This piece closes the top of a three-pole fuse holder and screens the live parts behind the grip of its hinged cover.

Datum: x from the centre, y rearward from the base's front, z from the side walls' top edge.
- Side walls: x 122 to 125 on both sides, y 0 to 98. Each has snap holes 3 mm wide and 4 mm high at y 36 and 89.5, z -23.5. The base's rear is at y 123.
- Phase barriers end at y 2.5, at x ±39.
- The cover shuts against this piece at x ±39, z -21, y 0. Its grip stands in front of y -35 and reaches z 28; fingers come in behind it.
- With the cover open, another guard protects everything below z -51. No 12 mm finger may pass between the two.
- Warm air from three poles at x 0 and ±78 must leave upward; the holder loses about 130 W.
- Pushed on from above once, without tools, and not removed in service. Yearly need: 4,000.

Two jobs meet in one moulding: a roof that lets air out and a screen that keeps fingers out. The roof is 2.5 mm thick and has four slots of 56 x 2 mm over each pole, about 1,300 mm² in all. They are too narrow for a finger.

The screen stands at the front edge, from 44 mm below the walls' top to 24 mm above it. That leaves about 7 mm over the lower guard, less than a finger, and covers the space behind the grip. The cover's stops meet it right in front of the phase barriers, which back it when the cover is slammed. A lug stands behind each of its top corners.

Four arms, 2.2 mm thick, snap into the side walls. Bending 1.2 mm over about 24 mm strains them 1.5 x 2.2 x 1.2 / 24² = 0.7%. Their barbs are square on top, since the shield stays on.

It carries little load, so I injection mould it in flame-retardant PA6 without glass. Slides form barbs and lugs.

The part in build123d (millimetres):

```python
"""Upper shield. The side walls' top edge is at z = 382 here; x and y are as in the brief."""

from build123d import *

DRAFT = 0.6
WALL = 2.5
PLAY = 0.2
GUARD_BARB = 1.2
BARB_W = 2.4
HALF, MID, REAR = 125, 220, 123
TOP = MID + 162
PITCH = 78
POLES = (-PITCH, 0, PITCH)
STEP_Y = 27
STEP_UP = 4
SIDE_IN = HALF - 3
SNAP_Y = (8, 36, 89.5)
SNAP_Z = (138.5, 154)
SNAP_H = 4
SHIELD_TOP = 102
OUTLETS, OUTLET_L, OUTLET_W = range(42, 88, 15), 56, 2
SCREEN_HALF, SCREEN_LOW, SCREEN_TOP, LUG_W, LUG_L = 101, 2 * MID - SHIELD_TOP, 406, 23, 14


def front(y):
    """Sketch plane in x and z; it extrudes toward the front."""
    return Plane.XZ.offset(-y)


def level(z):
    """Sketch plane in x and y."""
    return Plane.XY.offset(z)


def rect(u0, u1, v0, v1, r=0, mode=Mode.ADD):
    """A rectangle by its edges."""
    with Locations(((u0 + u1) / 2, (v0 + v1) / 2)):
        size = abs(u1 - u0), abs(v1 - v0)
        RectangleRounded(*size, r, mode=mode) if r else Rectangle(*size, mode=mode)


def shape(*corners, mode=Mode.ADD):
    """A polygon by its corners, either way round."""
    area = sum(a[0] * b[1] - a[1] * b[0] for a, b in zip(corners, corners[1:] + corners[:1]))
    Polygon(*(corners if area > 0 else corners[::-1]), align=None, mode=mode)


with BuildPart() as shield:
    with BuildSketch(level(TOP)):  # top plate
        rect(-HALF, HALF, STEP_Y, REAR)
    extrude(amount=STEP_UP, taper=DRAFT)
    with BuildSketch(level(TOP)):
        rect(-SIDE_IN, SIDE_IN, STEP_Y + WALL, REAR - WALL)
    extrude(amount=STEP_UP - WALL, mode=Mode.SUBTRACT)
    with BuildSketch(level(TOP)):
        rect(PLAY - SIDE_IN, SIDE_IN - PLAY, 0, STEP_Y + WALL)
    extrude(amount=-WALL)
    for start, end in ((TOP, SCREEN_TOP), (TOP - WALL, SCREEN_LOW)):  # screen behind the grip
        with BuildSketch(level(start)):
            rect(-SCREEN_HALF, SCREEN_HALF, 0, WALL)
        extrude(amount=end - start, taper=DRAFT)
    with BuildSketch(front(0.3)):  # lug
        rect(SCREEN_HALF - LUG_W, SCREEN_HALF - 0.3, SCREEN_TOP - 0.5, SCREEN_TOP + 3)
    extrude(amount=-LUG_L, taper=1)
    catch = MID + SNAP_Z[0] + SNAP_H / 2 - PLAY
    for y in SNAP_Y[1:]:  # snap arms
        with BuildSketch(level(TOP + STEP_UP - WALL)):
            rect(SIDE_IN - 2.2, SIDE_IN, y - 4, y + 4)
        extrude(amount=catch - SNAP_H - TOP - STEP_UP + WALL, taper=DRAFT)
        with BuildSketch(front(y)):
            shape((SIDE_IN - 1, catch), (SIDE_IN + GUARD_BARB, catch), (SIDE_IN + GUARD_BARB, catch - 0.8), (SIDE_IN - 1, catch - SNAP_H))
        extrude(amount=BARB_W / 2, both=True)
    split(bisect_by=Plane.YZ)
    mirror(about=Plane.YZ)
    with BuildSketch(level(TOP)), Locations([(x, y) for x in POLES for y in OUTLETS]):  # warm air leaves here
        SlotOverall(OUTLET_L, OUTLET_W)
    extrude(amount=STEP_UP + 1, mode=Mode.SUBTRACT)

result = shield.part
```
